Centre body of a small steering servo; it carries the motor, sensor and gear pins. Datum: middle of the servo's base, x toward the output, z up.
- Plastic cases meet it at z = 5 and 24: outline 41 x 20, R1.2, inner rooms 38.3 x 17.3, corners cut along x + y = 23.
- Motor, x = -8.9: 17 dia x 15.8, face at z = 19.5, pilot 6 x 1.5, screws at y = ±5.8. Its 4.14 mm pinion ends at z = 23.
- Sensor, x = 10: 11 x 15.4 x 5 over its ears, face at z = 19.5, 5 mm pilot, 3 mm shaft rising to z = 29, screws at y = ±6.2.
- Ball bearing 5 x 11 x 4, x = 10, from z = 23.05, held by its bore; 242 N.
- Two 2 mm gear pins, x = -0.5 and -8.9, tops at z = 35.9.
- First gear, 13.86 dia, stands at z = 21.5 on x = -0.5. The second gear's 8.4 mm hollow turns about x = -8.9, with its ceiling at z = 27.8, on a 0.2 mm shim that this part carries.
- Circuit board, under a 0.2 mm sheet, seats at z = 3.5; keyways in the long edges of both, 4.4 wide at x = 11 with floors at y = ±7.7, place them; the board's lead leaves at the +x end in a bush, 6 x 3.2, from z = 5 up.
- Screws: 2 mm through at (±18.2, ±7.7); M1.6 from above at (3.2, ±8.5), ending at z = 20.
- Sheds 4 W. No reamer under 2 mm. 3,000 a year.

The case must cool the motor and hold three axes true to each other, so it is milled from 6061-T6 and anodised. Both pin seats and the bearing post are cut in one set-up.

A 2 mm deck separates the gears from the motor and sensor. The motor's bore is 17.1 mm, which leaves 1.45 mm of wall on each side.

The second pin has to stand above the motor pinion, so a 7.6 mm hood rises to z = 27.6. It clears the turning hollow by 0.4 mm, and it is cut flat 1.7 mm from the axis to let the first gear reach the pinion. The pin sits 3.7 mm deep, on a step. Its 0.2 mm chamfer leaves a flat end of only 1.59 mm, which over a 1.7 mm hole would land on the hole's edge, about 0.06 mm too deep. The hole below is therefore 1 mm, which puts 0.3 mm of ledge under the pin's end all round. Both seats are fine-milled to 1.97 mm for a press, since they can't be reamed.

The bearing sits on a post with a 3.2 mm bore, through which the sensor's shaft passes; 0.9 mm of wall remains. Spigots at least 0.75 mm thick, with 0.1 mm of play, enter the plastic cases. The lower one also seats the board.

The model, in CadQuery:

```python
"""Middle case."""

import math
import cadquery as cq

BODY_L, BODY_W, BODY_R = 41, 20, 1.2
LOWER_SEAM, UPPER_SEAM = 5, 24
WALL = 1.35
LEAD_IN = 0.3
OUTPUT_X = 10
TOP_SCREW_X, TOP_SCREW_Y = 3.2, 8.5
SMALL_D = 1.6
SMALL_PITCH = 0.35
SMALL_CLEAR_D, SMALL_SINK_D, SMALL_SINK = 1.8, 3, 1
TOP_THREAD_L = 5
TOP_HOLE_L = 6
CASE_SCREW_X = 18.2
CASE_SCREW_Y = 7.7
CASE_CLEAR_D = 2.2
TOP_SCREWS = [(TOP_SCREW_X, side * TOP_SCREW_Y) for side in (1, -1)]
CASE_SCREWS = [(end * CASE_SCREW_X, side * CASE_SCREW_Y) for end in (1, -1) for side in (1, -1)]


class Stage:
    def __init__(self, module, pinion, wheel, width, pressure_angle, shift):
        self.module = module
        self.pinion = pinion
        self.wheel = wheel
        self.width = width
        self.pressure_angle = pressure_angle
        self.shift = shift  # in modules: plus on the pinion, minus on the wheel

    @property
    def centres(self):
        return self.module * (self.pinion + self.wheel) / 2


STAGE_1 = Stage(0.3, 11, 45, 1, 20, 0.4)
STAGE_4 = Stage(0.5, 10, 32, 5.2, 25, 0.2)  # the last and slowest stage has the broad roots of 25 degree teeth
CENTRE_X = OUTPUT_X - STAGE_4.centres
MOTOR_X = CENTRE_X - STAGE_1.centres
PIN_D = 2
PIN_SEAT_D = 1.97
PIN_VENT_D = 1  # under the second pin's seat; small enough to leave the pin's chamfered end a step to stand on
PIN_TOP_Z, SECOND_PIN_L = 35.9, 12
SECOND_PIN_Z = PIN_TOP_Z - SECOND_PIN_L
HUB_H = 0.2
END_FLOAT = 0.1
DECK_Z, DECK_T = 21.5, 2
HOOD_Z = 27.6
GEAR_GAP = 0.35  # between faces that pass each other
UNDER_DECK_Z = DECK_Z - DECK_T
FIRST_WHEEL_H = HUB_H + STAGE_1.width
SECOND_Z = DECK_Z + FIRST_WHEEL_H + GEAR_GAP
LOWER_BEARING_Z = SECOND_Z
LOWER_BEARING = (5, 11, 4)
BEARING_FIT = 0.006
RING_T = 0.5
ROOM_R = 0.8
ROOM_DIAGONAL = 23  # x + y along the rooms' cut corners
LIP_PLAY, LIP_T, LIP_H = 0.1, 0.75, 1
LIP_GAP, MOTOR_GAP = 6.6, 9
PAD_D, RECESS_R, POCKET_R = 3.2, 1.7, 3
WAIST_W, WAIST_X, WAIST_RUN = 13.6, 4.6, 3
HOOD_D, HOOD_FLAT, CHAMBER_Z = 7.6, 1.7, 23.5
POST_D, POST_BORE = LOWER_BEARING[0] + 2 * RING_T, 3.2
POST_TOP_Z = LOWER_BEARING_Z + LOWER_BEARING[2] - END_FLOAT
SEAM_CHAMFER = 0.2
MOTOR_D, MOTOR_L, MOTOR_PLAY = 17, 15.8, 0.1
MOTOR_END_ROOM = 0.2  # between the motor's back and the insulator, so that the board seats on the middle case's foot alone
PILOT_D = 6
PILOT_PLAY = 0.02
MOTOR_SCREW_Y = 5.8
FOOT_Z = UNDER_DECK_Z - MOTOR_L - MOTOR_END_ROOM
MOTOR_SCREWS = [(MOTOR_X, side * MOTOR_SCREW_Y) for side in (1, -1)]
POT_SCREW_Y = 6.2
POT_PILOT_D = 5
POT_PILOT_H = 1
POT_SCREWS = [(OUTPUT_X, side * POT_SCREW_Y) for side in (1, -1)]
KEY_X = 11
KEY_L = 3
KEY_H = 0.9
KEY_Y, KEY_Z = BODY_W / 2 - WALL - LIP_PLAY - LIP_T, FOOT_Z - KEY_H
NOTCH_W, NOTCH_H = 6, 3.2


def level(z):
    return cq.Workplane("XY", origin=(0, 0, z))


def room_corners(inset=0.0):
    """Corners of the eight-sided room that the three cases share."""
    x, y = BODY_L / 2 - WALL - inset, BODY_W / 2 - WALL - inset
    diagonal = ROOM_DIAGONAL - inset * math.sqrt(2)
    half = [(x, x - diagonal), (x, diagonal - x), (diagonal - y, y), (y - diagonal, y)]
    return half + [(-u, -v) for u, v in half]


def room_outline(inset=0.0):
    corners = room_corners(inset)
    return cq.Sketch().polygon([*corners, corners[0]]).vertices().fillet(ROOM_R)


def recess_outline():
    """The gear recess, with a pad left round each top screw."""
    corners = room_corners(LIP_PLAY + LIP_T)
    return (
        cq.Sketch()
        .polygon([*corners, corners[0]])
        .push(TOP_SCREWS)
        .circle(PAD_D / 2, mode="s")
        .reset()
        .vertices()
        .fillet(RECESS_R)
    )


def pocket_outline():
    """The room under the deck: a waist between the top screws, and the sensor's bay."""
    corner, side = room_corners(LIP_PLAY + LIP_T)[1:3]
    half = [corner, side, (WAIST_X + WAIST_RUN, side[1]), (WAIST_X, WAIST_W / 2), (MOTOR_X, WAIST_W / 2)]
    points = half + [(x, -y) for x, y in reversed(half)]
    return cq.Sketch().polygon([*points, points[0]]).vertices("not <X").fillet(POCKET_R)


def hood_outline():
    return (
        cq.Sketch()
        .push([(MOTOR_X, 0)])
        .circle(HOOD_D / 2)
        .reset()
        .push([(MOTOR_X + HOOD_FLAT + HOOD_D / 2, 0)])
        .rect(HOOD_D, HOOD_D, mode="s")
        .reset()
    )


def turned(x, *points):
    """A turned piece on the upright axis at x, from (diameter, height) points."""
    return (
        cq.Workplane("XZ", origin=(x, 0, 0))
        .polyline([(d / 2, z) for d, z in points])
        .close()
        .revolve(360, (0, 0, 0), (0, 1, 0))
    )


def upper_spigot():
    return (
        level(UPPER_SEAM)
        .placeSketch(room_outline(LIP_PLAY))
        .extrude(LIP_H)
        .faces(">Z")
        .edges()
        .chamfer(LEAD_IN)
    )


def board_key():
    outer = KEY_Y + LIP_T
    return (
        cq.Workplane("YZ", origin=(KEY_X, 0, 0))
        .polyline([(KEY_Y, FOOT_Z), (KEY_Y, KEY_Z + LEAD_IN), (KEY_Y + LEAD_IN, KEY_Z), (outer, KEY_Z), (outer, FOOT_Z)])
        .close()
        .extrude(KEY_L / 2, both=True)
    )


foot = FOOT_Z
case = (
    level(LOWER_SEAM)
    .rect(BODY_L, BODY_W)
    .extrude(UPPER_SEAM - LOWER_SEAM)
    .edges("|Z")
    .fillet(BODY_R)
    .faces("<Z or >Z")
    .edges()
    .chamfer(SEAM_CHAMFER)
)

# spigots, broken at the top screws, beside the motor and at the lead
case = (
    case.union(upper_spigot())
    .union(level(foot).placeSketch(room_outline(LIP_PLAY)).extrude(LOWER_SEAM - foot))
    .cut(level(UPPER_SEAM).center(TOP_SCREW_X, 0).rect(LIP_GAP, BODY_W).extrude(LIP_H))
    .cut(level(foot).center(MOTOR_X, 0).rect(MOTOR_GAP, BODY_W).extrude(LOWER_SEAM - foot))
    .cut(level(foot).center(BODY_L / 2, 0).rect(NOTCH_W, NOTCH_W).extrude(LOWER_SEAM + NOTCH_H - foot))
)

# gear recess above the deck, motor and sensor room below it
recess = level(DECK_Z).placeSketch(recess_outline()).extrude(HOOD_Z - DECK_Z)
motor_bore = level(foot).center(MOTOR_X, 0).circle((MOTOR_D + MOTOR_PLAY) / 2).extrude(UNDER_DECK_Z - foot)
pocket = level(foot).placeSketch(pocket_outline()).extrude(UNDER_DECK_Z - foot).union(motor_bore)
key = board_key()
case = case.cut(recess).cut(pocket).union(key).union(key.mirror("XZ"))

# hood over the motor pinion, and the post of the lower bearing
journal = LOWER_BEARING[0] - BEARING_FIT
post = turned(
    OUTPUT_X,
    (0, DECK_Z),
    (POST_D, DECK_Z),
    (POST_D, LOWER_BEARING_Z),
    (journal, LOWER_BEARING_Z),
    (journal, POST_TOP_Z - LEAD_IN),
    (journal - 2 * LEAD_IN, POST_TOP_Z),
    (0, POST_TOP_Z),
)
case = case.union(level(DECK_Z).placeSketch(hood_outline()).extrude(HOOD_Z - DECK_Z)).union(post)

# pilots of the motor and the potentiometer
for x, d, top in ((MOTOR_X, PILOT_D + PILOT_PLAY, CHAMBER_Z), (OUTPUT_X, POT_PILOT_D, UNDER_DECK_Z + POT_PILOT_H + END_FLOAT)):
    seat = turned(x, (0, UNDER_DECK_Z), (d + 2 * LEAD_IN, UNDER_DECK_Z), (d, UNDER_DECK_Z + LEAD_IN), (d, top), (0, top))
    case = case.cut(seat)

# holes from above
case = case.copyWorkplane(level(POST_TOP_Z)).pushPoints([(OUTPUT_X, 0)]).hole(POST_BORE, POST_TOP_Z - UNDER_DECK_Z)
case = (
    case.copyWorkplane(level(DECK_Z))
    .pushPoints([(CENTRE_X, 0)])
    .cskHole(PIN_SEAT_D, PIN_D + LEAD_IN, 90, DECK_T)
    .pushPoints(MOTOR_SCREWS)
    .cboreHole(SMALL_CLEAR_D, SMALL_SINK_D, SMALL_SINK, DECK_T)
    .pushPoints(POT_SCREWS)
    .hole(SMALL_D, DECK_T)
)
case = (
    case.copyWorkplane(level(HOOD_Z))
    .pushPoints([(MOTOR_X, 0)])
    .cskHole(PIN_SEAT_D, PIN_D + LEAD_IN, 90, HOOD_Z - SECOND_PIN_Z)
    .pushPoints([(MOTOR_X, 0)])
    .hole(PIN_VENT_D, HOOD_Z - CHAMBER_Z)
)
case = (
    case.copyWorkplane(level(UPPER_SEAM))
    .pushPoints(CASE_SCREWS)
    .hole(CASE_CLEAR_D, UPPER_SEAM - LOWER_SEAM)
    .pushPoints(TOP_SCREWS)
    .hole(SMALL_D, TOP_THREAD_L)
    .pushPoints(TOP_SCREWS)
    .hole(SMALL_D - SMALL_PITCH, TOP_HOLE_L)
)

result = case
```
